- A hot gas drum of outer radius 543 mm has a row of slots, through which fixed parts stick out. A loose flat strip, 60 mm wide, 1 thick and 860 long, covers each row from outside. This piece holds the strip on the drum and lets the drum slide beneath it.
- One design serves two rows. Measured from the strip's front end, the first has six tubes of 35 mm, from 48 to 808 at a pitch of 152. The second has four probes of 8 mm, at 124, 428, 580 and 732.
- At full heat the drum carries this piece backward past the tubes, by 2 mm at the first and 13 at the last. It also shifts sideways, by 1 mm in the tubes' row and 5.9 mm in the probes' row.
- The gas inside the drum is at higher pressure and pushes the strip outward.
- It works hot, in vacuum and inert gas.
- 24 a year.

The gas lifts the strip off the drum, so the sealing face has to be above it. The guide is a shallow channel over the strip, with one long window for the tubes; the pressure pushes the strip against the window's edges.

The window is 39 mm wide, 2 mm more than a tube on each side, of which the sideways shift takes 1. The 60 mm strip overlaps it by 10.5 mm a side, and by 4.6 mm after the probes' row has shifted by 5.9. The window is 801 mm long and reaches further forward of the tubes than the drum's growth needs. As the probes are thinner, the same piece fits both rows.

Inside, the channel is 1.5 mm high over a 1 mm strip, so the strip slides but can hardly tilt. The flat top is 76 mm wide, which leaves about 8 mm on each side of the centred strip, enough for the shift of 5.9.

The sides slope down to feet 110 mm apart that meet the curved drum for welding. Two shallow bends in 1.5 mm sheet make it, and 304 grows with the stainless drum.

The part in CadQuery (millimetres):

```python
"""Cover guide. The strip's front end is at y = 100, and z = 0 is the drum's outside under the strip's middle."""

import math
import cadquery as cq

SHEET = 1.5
RING_Y = 30
OUTER_R = 543
COVER_Y = (100, 960)
COVER_GUIDE = (76, 110, 1.5)  # wide at the top and at the feet, and high inside
BAND_Y0 = 148
BAND_PITCH = 152
BAND_Y = [BAND_Y0 + BAND_PITCH * k for k in range(6)]
GROWTH = 0.015
POWER_HOLE = 39


def growing(y):
    """Where a tube at y stands along the drum, hot and cold: the drum grows backward from RING_Y."""
    return y - math.ceil(GROWTH * (y - RING_Y)), y


top, feet, high = COVER_GUIDE
foot_z = math.sqrt((OUTER_R + SHEET / 2) ** 2 - feet**2 / 4) - OUTER_R
slope = math.atan2(high + SHEET / 2 - foot_z, (feet - top) / 2)
miter = SHEET / 2 * math.tan(slope / 2)
dx, dz = SHEET / 2 * math.sin(slope), SHEET / 2 * math.cos(slope)

outside = [(top / 2 + miter, high + SHEET), (feet / 2 + dx, foot_z + dz)]
inside = [(feet / 2 - dx, foot_z - dz), (top / 2 - miter, high)]
half = outside + inside

# the gas presses the strip against its window
guide = (
    cq.Workplane("XZ", origin=(0, COVER_Y[0], 0))
    .polyline(half + [(-x, z) for x, z in half[::-1]])
    .close()
    .extrude(-(COVER_Y[1] - COVER_Y[0]))
    .edges("|Y").edges(">>Z[-2]").fillet(SHEET)
    .edges("|Y").edges(">>Z").fillet(2 * SHEET)
)

first, last = growing(BAND_Y[0])[0], BAND_Y[-1]
window = (
    cq.Workplane("XY", origin=(0, (first + last) / 2, 0))
    .slot2D(last - first + POWER_HOLE, POWER_HOLE, 90)
    .extrude(high + SHEET)
)

result = guide.cut(window)
```
